Each folding blade of a small drone rotor needs a pivot that also keeps it on, and with eight to a craft that makes 400,000 a year. From the top face of the motor's boss as datum, an M1.6 x 0.35 thread runs from 0.45 to 2.25 mm down, and live coils begin at 2.45 mm; above the face sits the blade's root, 2.7 mm thick round a 2.6 mm bore, with a counterbore 3.8 mm wide and 0.7 deep on top. The blade must always swing freely, while at 12,000 rpm it pulls sideways with 23 N, about 1.55 mm above the face.

If the screw clamped the blade, it could not fold. So a shoulder of 2.4 mm bottoms on the boss and holds the head 2.9 mm up, 0.2 clear of the 2.7 mm root. The shoulder runs in the 2.6 bore.

The thread is 2.0 mm long. It grips 1.55 mm below the boss's plain entry, and its tip stays 0.45 mm from the coils.

Even with no preload, the pull bends the root of the first gripped thread, 1.17 mm across, with 23 x (1.55 + 0.45) = 46 N mm, or 290 MPa. Boron steel hardened to class 10.9 yields at about 900 MPa, which leaves room for strikes.

The head, 3.6 mm across and 0.8 high, fits the counterbore. Its cross recess is 0.7 deep and has the solid shoulder beneath it. At 400,000 a year, heading and thread rolling waste almost no steel and leave the grain unbroken at the shoulder, where turning would cut it.

The part in CadQuery (millimetres):

```python
"""Blade screw."""

import cadquery as cq

ROOT_H = 3.4
PIVOT_HEAD_D, PIVOT_HEAD_H = 3.6, 0.8
SHOULDER_D, END_PLAY, PIVOT_THREAD, PIVOT_THREAD_L = 2.4, 0.2, 1.6, 2.0  # the tip stays inside the bell, clear of the coils
RECESS = (1.6, 0.45, 0.7)  # size 0 cross: span, width, depth


def make_blade_screw():
    """A headed shoulder screw of class 10.9 with a cross recess; its origin is where the shoulder bottoms."""
    under_head = ROOT_H - PIVOT_HEAD_H + 0.1 + END_PLAY
    span, width, depth = RECESS
    return (
        cq.Workplane("XY")
        .workplane(offset=-PIVOT_THREAD_L)
        .circle(PIVOT_THREAD / 2)
        .extrude(PIVOT_THREAD_L)
        .faces(">Z")
        .workplane()
        .circle(SHOULDER_D / 2)
        .extrude(under_head)
        .faces(">Z")
        .workplane()
        .circle(PIVOT_HEAD_D / 2)
        .extrude(PIVOT_HEAD_H)
        .faces(">Z")
        .edges()
        .fillet(0.25)
        .faces(">Z")
        .workplane()
        .rect(span, width)
        .cutBlind(-depth)
        .faces(">Z")
        .workplane()
        .rect(width, span)
        .cutBlind(-depth)
    )


result = make_blade_screw()
```
